Close the open side of the right lower thigh on a walking exoskeleton, next to the wearer's leg. Datum: the knee axis and the rim of the thigh's tub.

The rim is round at the knee, R60, and 120 mm wide up to 248 mm above the axis. A notch of R14, centred 52 mm behind and 52 mm above the axis, clears the bent shank.

M3 threads: 37.5 mm below the axis, 37.5 to front and rear; 62 above, 53 to the front; 241 above, 53 to front and rear.

The motor's rotor, 90 mm across, spins on the knee axis and stands 4.5 mm out of the rim. A leg or hand may press there with 250 N and must not touch it. Two 10 mm metal feet of a cuff bracket pass through to the tub, 92 mm above the axis and 36 to either side. They hold the bracket's plate 3.2 mm off the rim, from 82 to 125 mm above the axis.

Number needed: 20 a year.

A plain lid would foul the rotor, so this one is a 3 mm plate with a raised bulge over the motor. At 20 a year I mill it from ABS and paint it; a mould would not pay its way.

The bulge is keyhole-shaped, R49 round the axis, and stands 7.5 mm above the plate. Inside, its R46.5 room leaves 1.5 mm round the rotor and 2.5 mm above it.

The skin over the rotor is 3.5 mm. As a disc held at its edge it bends by 250 x 46.5² / (16π x 9,000) = 1.2 mm under the given push, half the gap.

The plate follows the tub's rim, notch included, so no edge stands out for the shank to catch. Five 3.4 mm holes take the screws.

Two 10.5 mm holes let the bracket's feet through with clearance. The bracket then clamps metal to metal, and the plastic carries none of the cuff's load.

The model, in FreeCAD:

```python
"""Inner cover right. The knee axis is Z, and the tub's rim lies at Z = 0. Up the thigh is -Y, the rear is +X, and the bulge stands towards -Z, to the wearer."""

import math

import FreeCAD as App
import Part
from FreeCAD import Vector

CLEARANCE = {2: 2.4, 3: 3.4, 4: 4.5, 5: 5.5, 6: 6.6}  # ISO 273 medium
JOINT_R = 60
SKIN = 2.5
ROTOR_SKIN = 3.5  # of the covers over the rotors: 250 N bends it by half of its 2.5 gap
LOWER_LENGTH = 248
NOTCH_ANGLE = 225
NOTCH_R = 14
INNER_SCREWS = [(37.5, 37.5), (-37.5, 37.5), (53, -62), (53, -241), (-53, -241)]
INNER_THICK, BULGE_R, BULGE_HIGH, BULGE_NECK = 3, 49, 7.5, (44, 75)
MOUNT_POSTS = [(36, -92), (-36, -92)]
MOUNT_FOOT = 10


def polar(r, angle):
    a = math.radians(angle)
    return Vector(r * math.cos(a), r * math.sin(a), 0)


def arc(centre, r, start, end):
    """An arc about centre, between two angles in degrees."""
    return Part.Arc(*[centre + polar(r, a) for a in (start, (start + end) / 2, end)])


def line(start, end):
    return Part.LineSegment(start, end)


def face(curves):
    return Part.Face(Part.Wire([c.toShape() for c in curves]))


def layer(sketch, z0, z1):
    return sketch.translated(Vector(0, 0, z0)).extrude(Vector(0, 0, z1 - z0))


def upright_edges(part, x, y):
    """The edges along Z that stand at (x, y)."""
    return [e for e in part.Edges if math.hypot(e.CenterOfMass.x - x, e.CenterOfMass.y - y) < 1e-4]


def holes(spots, d, depth):
    """Tools for holes that go down from Z = 0."""
    return [Part.makeCylinder(d / 2, depth, Vector(x, y, -depth)) for x, y in spots]


def lower_thigh_plate():
    """Round at the knee, and notched at the back for the bent shank."""
    knee = arc(Vector(0, 0, 0), JOINT_R, 0, NOTCH_ANGLE)
    notch = arc(polar(JOINT_R + NOTCH_R, NOTCH_ANGLE), NOTCH_R, NOTCH_ANGLE - 180, NOTCH_ANGLE - 300)
    end = notch.EndPoint
    heel = Vector(-JOINT_R, end.y + (-JOINT_R - end.x) * math.tan(math.radians(NOTCH_ANGLE - 30)), 0)
    low_left = Vector(-JOINT_R, -LOWER_LENGTH, 0)
    low_right = Vector(JOINT_R, -LOWER_LENGTH, 0)
    outline = face([
        knee,
        notch,
        line(end, heel),
        line(heel, low_left),
        line(low_left, low_right),
        line(low_right, knee.StartPoint),
    ])
    plate = layer(outline, -INNER_THICK, 0)
    plate = plate.makeFillet(6.2, upright_edges(plate, heel.x, heel.y))
    ends = upright_edges(plate, low_left.x, low_left.y) + upright_edges(plate, low_right.x, low_right.y)
    return plate.makeFillet(4, ends)


def keyhole(inset):
    r = BULGE_R - inset
    x = BULGE_NECK[0] / 2 - inset
    y = inset - BULGE_NECK[1]
    corner = 9 - inset
    blend = 8.5 + inset  # between the circle and the neck
    blend_x = x + blend
    blend_y = -math.sqrt((r + blend) ** 2 - blend_x ** 2)
    a = math.degrees(math.atan2(blend_y, blend_x))

    bulge = arc(Vector(0, 0, 0), r, a, 180 - a)
    left_blend = arc(Vector(-blend_x, blend_y, 0), blend, -a, 0)
    left_corner = arc(Vector(-x + corner, y + corner, 0), corner, 180, 270)
    right_corner = arc(Vector(x - corner, y + corner, 0), corner, 270, 360)
    right_blend = arc(Vector(blend_x, blend_y, 0), blend, 180, 180 + a)
    return face([
        bulge,
        left_blend,
        line(left_blend.EndPoint, left_corner.StartPoint),
        left_corner,
        line(left_corner.EndPoint, right_corner.StartPoint),
        right_corner,
        line(right_corner.EndPoint, right_blend.StartPoint),
        right_blend,
    ])


def make_inner_cover_left():
    """Closes the lower thigh; the keyhole bulge clears the knee motor."""
    top = -INNER_THICK - BULGE_HIGH
    bulge = layer(keyhole(0), top, -INNER_THICK)
    bulge = bulge.makeChamfer(1.5, [e for e in bulge.Edges if abs(e.CenterOfMass.z - top) < 1e-4])
    part = lower_thigh_plate().fuse(bulge).removeSplitter()
    part = part.cut(layer(keyhole(SKIN), top + ROTOR_SKIN, 0))
    part = part.cut(holes(INNER_SCREWS, CLEARANCE[3], INNER_THICK))
    part = part.cut(holes(MOUNT_POSTS, MOUNT_FOOT + 0.5, INNER_THICK))
    return part.removeSplitter()


result = make_inner_cover_left().mirror(Vector(0, 0, 0), Vector(1, 0, 0))
Part.show(result)
```
